A motor's rear lid closes metal on metal against a flat aluminium face. This seal keeps dust and splashed water out of that joint (IP64).

- It lies in a groove in the lid, 2 mm wide and 1.15 mm deep.
- The groove's centre line is a circle of radius 41.7 mm with four bays, one every 90°. Each bay is 35.4 mm wide and reaches 45.2 mm from the axis. Its outer corners have a radius of 5.7 mm, and the roots where it meets the circle 1.3 mm.
- The lid is fitted with the groove facing the motor, sometimes downward, so the seal must stay in by itself.
- Two M4 screws close the joint, so closing force is limited.
- Temperature -15 to about 100 °C; oil mist from machines.
- The lid is opened for service and the seal used again.
- 12,000 a year.

Roots of only 1.3 mm radius would make a plain round ring spring out of the groove, so the seal is moulded to the groove's own path. FKM withstands the heat and oil mist and keeps its spring for reuse.

The cord is 1.5 mm round. In a groove 1.15 mm deep it is squeezed by 0.35 mm, or 23 %. It fills 1.77 of the groove's 2.3 mm², so rubber has room to move and two screws can pull the joint shut.

Eight pips hold it in the lid: one at the middle of each bay and one on each round part between. They are 0.8 mm thick and 2.2 mm long across the 2 mm groove, so each grips by 0.1 mm a side.

The mould parts at the middle of the cord's height. Flash then lies at the sides, away from the two bands that seal.

CAD program (FreeCAD, mm):

```python
"""Housing seal. Moulded to the shape of the cover's groove, in which its pips hold it."""

import math

import FreeCAD as App
import Part
from FreeCAD import Vector

ROOM_R = 39  # the room inside is round at the corners and reaches out behind each side
BAY_REACH = 42.5
BAY_HALF = 15
BAY_R = 3
CORD = 1.5  # of the sealing rings
SEAL_OUT = 2.7  # from the room's wall to the middle of the groove
PIP_D, PIP_L = 0.8, 2.2  # keep the moulded seal in its groove


def room_outline(grow=0, root=BAY_R + 1):
    """The room in a casting: a circle with a bay behind each side."""
    room_r = ROOM_R + grow
    reach = BAY_REACH + grow
    half = BAY_HALF + grow
    bay_r = BAY_R + grow
    root_r = root - grow

    # the root's arc touches the circle and the side of the bay from outside
    root_x = half + root_r
    root_y = math.sqrt((room_r + root_r) ** 2 - root_x**2)
    angle = math.atan2(root_y, root_x)
    diagonal = math.sqrt(0.5)

    # right half of the bay at +y, from the circle to the bay's back
    right = [
        Vector(room_r * math.cos(angle), room_r * math.sin(angle), 0),
        Vector(root_x - root_r * math.cos(angle / 2), root_y - root_r * math.sin(angle / 2), 0),
        Vector(half, root_y, 0),
        Vector(half, reach - bay_r, 0),
        Vector(half - bay_r * (1 - diagonal), reach - bay_r * (1 - diagonal), 0),
        Vector(half - bay_r, reach, 0),
    ]
    left = [Vector(-p.x, p.y, 0) for p in right]
    next_bay = Vector(-right[0].y, right[0].x, 0)

    side = [
        Part.Arc(right[0], right[1], right[2]).toShape(),
        Part.LineSegment(right[2], right[3]).toShape(),
        Part.Arc(right[3], right[4], right[5]).toShape(),
        Part.LineSegment(right[5], left[5]).toShape(),
        Part.Arc(left[5], left[4], left[3]).toShape(),
        Part.LineSegment(left[3], left[2]).toShape(),
        Part.Arc(left[2], left[1], left[0]).toShape(),
        Part.Arc(left[0], Vector(-room_r * diagonal, room_r * diagonal, 0), next_bay).toShape(),
    ]
    return Part.Wire([e.rotated(Vector(0, 0, 0), Vector(0, 0, 1), 90 * i) for i in range(4) for e in side])


path = room_outline(grow=SEAL_OUT)
first = path.Edges[0]
start_point = first.valueAt(first.FirstParameter)
start_dir = first.tangentAt(first.FirstParameter)
profile = Part.Wire(Part.makeCircle(CORD / 2, start_point, start_dir))
seal = path.makePipeShell([profile], True, False)

pips = []
for reach, start in ((BAY_REACH, 0), (ROOM_R, 45)):
    pip = Part.makeCylinder(PIP_D / 2, PIP_L, Vector(reach + SEAL_OUT - PIP_L / 2, 0, 0), Vector(1, 0, 0))
    for i in range(4):
        pips.append(pip.rotated(Vector(0, 0, 0), Vector(0, 0, 1), start + 90 * i))

result = seal.fuse(pips).removeSplitter()
Part.show(result)
```
